One part, used three times, should fill the gaps in a row of eight batteries: at each end and in the middle. Origin: centre of the battery's 151 × 94.5 mm end face; x right, y up, z away from that face.

It may take up to 30 mm of z and 152.8 mm of height. Case walls or the next battery bear on its far side. At the ends of the row, an 80 × 140 mm foam cushion lies between it and the battery. The row is clamped with 220 N and weighs 200 N if stood on end.

In the middle place it also carries a fuse (body 14 × 34.5 mm, tags 55 mm long overall, M4 bolts 44.5 mm apart, top 14.4 mm above the tags' underside) and a 46 × 34 mm circuit board with two screws 36 mm apart. Leads leave to the left. The fuse runs warm, carries 31 A and needs air round it.

Rivets are set through the roof at x −36 and 29, and through the right wall near y 70; leave 10 mm there. V-0 plastic. 60,000 a year.

Three places and 60,000 a year point to one injection mould, with the fuse and board mounts simply unused at the ends. The material is V-0 PBT with 30% glass, which stays stiff beside a warm fuse and holds inserts well.

A 2 mm web, 94.5 × 152.4 mm, covers the battery's face. A 2 mm rim carries the load across. Even 420 N on the roughly 580 mm² of its free edge is under 1 MPa. At the ends the foam presses on the web with 420 N / (80 × 140 mm²) = 0.0375 MPa. A strip of web spanning the 60 mm between the two ribs then sees about 25 MPa in bending, against some 120 MPa that the material bears. The rim stands in from the right edge and has 24 mm corners, which gives the rivets their room. A 56 mm gap on the left lets the leads out.

The depth follows the fuse: 9 mm posts, 0.8 mm insert flanges and 14.4 mm of fuse make 24.2 mm, so 27 mm leaves 2.8 mm of air. The posts have 5 mm holes for heat-set brass inserts, so the clamped joint is metal throughout.

Two ribs, 14 mm high, stiffen the web just beyond the fuse's tags; the board's bosses stand above the upper one. Everything draws one way, with 0.75° of draft on rim, ribs and posts.

The model, in CadQuery:

```python
"""Spacer. Its origin lies 0.7 mm above the centre of the battery's face, as web and battery stand on the same floor."""

import cadquery as cq

BLOCK_H = 94.5
SPACER, SPACER_H, SPACER_WALL, SPACER_DRAFT, SPACER_RIB_H, SPACER_RIBS = 27, 152.4, 2, 0.75, 16, 60
RIM, RIM_R, RIM_X, RIM_GAP = (82, 141), 24, -5.5, 56
FUSE_BOLTS = 44.5
FUSE_X = 15
POST_H = 9
INSERT_D = 5
BOARD_AT = (-3, 49)
BOARD_SCREWS = 36
BOSS_H = 10.5

top = cq.Plane(origin=(RIM_X, 0, SPACER), xDir=(1, 0, 0), normal=(0, 0, -1))
depth = SPACER - SPACER_WALL

# rim, with a gap through which the leads leave; its round corners give the top rivets room to be set
outline = cq.Sketch().rect(*RIM).vertices().fillet(RIM_R)
opening = cq.Sketch().rect(*[size - 2 * SPACER_WALL for size in RIM]).vertices().fillet(RIM_R - SPACER_WALL)
gap = cq.Sketch().push([(-RIM[0] / 2, 0)]).rect(10, RIM_GAP)
rim = (
    cq.Workplane(origin=(RIM_X, 0, SPACER_WALL))
    .placeSketch(outline)
    .extrude(depth, taper=SPACER_DRAFT)
    .cut(cq.Workplane(top).placeSketch(opening).extrude(depth, taper=SPACER_DRAFT))
    .cut(cq.Workplane(top).placeSketch(gap).extrude(depth, taper=SPACER_DRAFT))
)

# ribs, posts that carry the fuse in free air, and bosses for the board
ribs = (
    cq.Workplane(origin=(RIM_X, 0, SPACER_WALL))
    .rarray(1, SPACER_RIBS, 1, 2)
    .rect(RIM[0] - SPACER_WALL, 1.6)
    .extrude(SPACER_RIB_H - SPACER_WALL, taper=SPACER_DRAFT)
)
posts = (
    cq.Workplane(origin=(FUSE_X, 0, SPACER_WALL))
    .rarray(1, FUSE_BOLTS, 1, 2)
    .circle(INSERT_D)
    .extrude(POST_H - SPACER_WALL, taper=SPACER_DRAFT)
)
bosses = (
    cq.Workplane(origin=(*BOARD_AT, SPACER_WALL))
    .rarray(BOARD_SCREWS, 1, 2, 1)
    .circle(3.1)
    .extrude(BOSS_H - SPACER_WALL, taper=SPACER_DRAFT)
)

# the web is as wide as a block, and reaches from floor to roof
web = cq.Workplane().rect(BLOCK_H, SPACER_H).extrude(SPACER_WALL).edges("|Z").fillet(3)
spacer = web.union(rim).union(ribs).union(posts).union(bosses)

# the roots are all edges on top of the web, except its own outline
roots = cq.selectors.BoxSelector(
    (-BLOCK_H / 2 + 0.2, -SPACER_H / 2 + 0.2, SPACER_WALL - 0.1),
    (BLOCK_H / 2 - 0.2, SPACER_H / 2 - 0.2, SPACER_WALL + 0.1),
    boundingbox=True,
)
spacer = spacer.edges(roots).fillet(0.55)

board_holes = (
    cq.Workplane(origin=(*BOARD_AT, SPACER_WALL))
    .rarray(BOARD_SCREWS, 1, 2, 1)
    .circle(1.15)
    .extrude(BOSS_H - SPACER_WALL)
)
fuse_holes = (
    cq.Workplane(origin=(FUSE_X, 0, SPACER_WALL))
    .rarray(1, FUSE_BOLTS, 1, 2)
    .circle(INSERT_D / 2)
    .extrude(POST_H - SPACER_WALL)
)

result = spacer.cut(board_holes).cut(fuse_holes)
```
